On a powered knee brace, each thigh strap needs a fixed end on the outside of the thigh shell. Design the piece that joins them: the strap is 38 mm wide and 2 mm thick, pulls along the shell's surface with up to 185 N, and must not be pierced by a screw. The shell is curved to an outside radius of 78 mm at one strap and 81 mm at the other, and one piece should suit both. It offers a single M4 threaded insert in a flat land 14 mm across, 0.4 mm above the surface; the screw has a 9 mm washer. The brace is worn against clothing and handled daily. Ten are needed a year.

The strap can't be pierced, so it needs a bar to be sewn round. I make a curved tab, 44 mm wide and 4 mm thick, with a slot of 39 × 4 mm and a bar 14 mm wide beyond it. The bar's edges are rounded to almost half its thickness, so they don't cut the webbing.

A 12 mm foot round the screw lifts the tab 2.2 mm off the shell, which lets the 2 mm webbing pass under the bar. A mean radius of 84 mm follows both shells closely enough. The washer sits in a 10 mm recess, and the free end has large round corners, so that little catches on clothing.

Two strips of 2.5 × 4 mm beside the slot carry the pull: 185 / 20 = 9 MPa on average. The slot's corners see more, perhaps 33 MPa, and should be pulled in a test. Sintered PA12 gives the curve, foot and slot in one piece without a mould.

The part in FreeCAD (millimetres):

```python
"""Thigh anchor. A tab with a slot and a bar: the webbing is sewn round the bar and is not pierced."""

import math
import FreeCAD as App
import Part
from FreeCAD import Vector

CLEAR = {2: 2.2, 2.5: 2.7, 3: 3.4, 4: 4.5, 6: 6.6}
STRAP_WIDTH = 38
ANCHOR_R, ANCHOR_THICK, ANCHOR_WIDTH, ANCHOR_NOSE, ANCHOR_FOOT = 84, 4, 44, 16, 12
ANCHOR_SLOT, ANCHOR_END, ANCHOR_RISE, ANCHOR_LAND, ANCHOR_SEAT = (8, 12), 26, 4.2, 0.4, 4.4  # along the strap from the screw; above the shell


def polar(r, angle):
    return r * math.cos(math.radians(angle)), r * math.sin(math.radians(angle))


def band(begin, end, thick, width):
    """A band whose middle follows the anchor's arc, from one distance along it to another."""
    angles = [math.degrees(s / ANCHOR_R) for s in (begin, (begin + end) / 2, end)]
    inner, outer = [[Vector(*polar(ANCHOR_R + side, a), -width / 2) for a in angles] for side in (-thick / 2, thick / 2)]
    section = Part.Wire([
        Part.Arc(*inner).toShape(),
        Part.LineSegment(inner[2], outer[2]).toShape(),
        Part.Arc(*reversed(outer)).toShape(),
        Part.LineSegment(outer[0], inner[0]).toShape(),
    ])
    return Part.Face(section).extrude(Vector(0, 0, width))


shell = ANCHOR_R - ANCHOR_RISE
outward = Vector(1, 0, 0)

part = band(-ANCHOR_NOSE, ANCHOR_END, ANCHOR_THICK, ANCHOR_WIDTH)

# The two edges across the band's thickness at its nose
end_corners = [e for e in part.Edges
               if e.CenterOfMass.y < -ANCHOR_NOSE / 2 and abs(abs(e.CenterOfMass.z) - ANCHOR_WIDTH / 2) < 1e-3]
part = part.makeFillet(ANCHOR_WIDTH / 2 - 2, end_corners)

part = part.cut(band(*ANCHOR_SLOT, 2 * ANCHOR_THICK, STRAP_WIDTH + 1))

# The long edges of the bar, which the webbing goes round
bar_edges = [e for e in part.Edges
             if e.CenterOfMass.y > sum(ANCHOR_SLOT) / 2 and abs(e.CenterOfMass.z) < 1e-3]
part = part.makeFillet(ANCHOR_THICK / 2 - 0.1, bar_edges)

foot = Part.makeCylinder(ANCHOR_FOOT / 2, ANCHOR_RISE, Vector(shell + ANCHOR_LAND, 0, 0), outward)
part = part.fuse(foot).removeSplitter()

# The screw hole and the seat of its head, both open to the outside
top = ANCHOR_R + ANCHOR_THICK / 2
seat = shell + ANCHOR_SEAT
hole = Part.makeCylinder(CLEAR[4] / 2, 11, Vector(top - 10, 0, 0), outward)
head = Part.makeCylinder(5, top + 1 - seat, Vector(seat, 0, 0), outward)
part = part.cut(hole.fuse(head))

result = part
Part.show(result)
```
